- Closes the battery bay under a toy's receiver box. Toy safety rules let it open only with a tool, and no loose screw may drop out.
- Datum: the box's centre, forward positive. The rebate in the ABS floor is 47.8 mm wide, runs from -32.4 to 20.9 mm and is 1.6 mm deep. The bay inside it is 44 x 40 mm.
- At the front edge, two slots 4.8 mm wide and 2.3 mm high lie 19.5 mm to each side. They reach 3.6 mm over a 1.6 mm lip.
- At -27 mm is an M2.5 thread. Its screw carries a 5 mm retaining washer on the inner side.
- A 37 x 25 mm cell lies 1.4 mm above the rebate's seat. A 2 mm foam pad between it and the door keeps it still.
- The toy may come to rest on an obstacle with 5 N on the door.
- 100,000 a year.

One screw is enough if the other end hooks in. The door is a flat ABS plate, 47 x 52.5 x 1.6 mm, flush with the floor and with 0.4 mm of gap all round.

Two tabs, 4 mm wide and 1.3 mm thick, stand on its inner face and reach 3 mm past the front edge. They lie 2.6 mm over the lip. The slots are 1 mm higher than the tabs, so the door goes in tilted and then swings shut.

The screw passes a 2.9 mm hole. Its 5 mm washer can't follow, so the screw stays with the door.

The foam is squeezed from 2 to 1.4 mm, which holds the cell without a hard edge on the pouch.

With 5 N at the middle of the 44 mm span, the moment is 55 N mm. Only the 40 mm of plate over the bay bends, a section of 17 mm³, so the stress is 3.2 MPa. Right over a sharp stone it may be twice that, and ABS yields at about 40 MPa. Ribs aren't needed, and the plate comes from a two-plate mould.

The model, in CadQuery:

```python
"""Box door."""

import cadquery as cq

LEAD_IN = 0.3

BAY_W = 44
BAY_FRONT = 19
DOOR_W = BAY_W + 3
DOOR_REAR = -32
DOOR_FRONT = BAY_FRONT + 1.5
DOOR_T = 1.6
TAB_X, TAB_W, TAB_L, TAB_T = 19.5, 4, 3, 1.3  # the door hooks over the box's floor at its front
DOOR_SCREW_Y = -27
DOOR_HOLE_D = 2.9

# Lies on z = 0, with two tabs at its front and the screw at its rear
door = (
    cq.Workplane("XY")
    .center(0, (DOOR_REAR + DOOR_FRONT) / 2)
    .rect(DOOR_W, DOOR_FRONT - DOOR_REAR)
    .extrude(DOOR_T)
    .edges("|Z")
    .fillet(2)
    .faces(">Z")
    .workplane(origin=(0, DOOR_SCREW_Y, 0))
    .hole(DOOR_HOLE_D)
)

tabs = (
    cq.Workplane("XY", origin=(0, DOOR_FRONT - 2, DOOR_T))
    .pushPoints([(-TAB_X, 0), (TAB_X, 0)])
    .box(TAB_W, TAB_L + 2, TAB_T, centered=(True, False, False))
)

result = door.union(tabs).faces(">Y").edges("|X").chamfer(LEAD_IN)
```
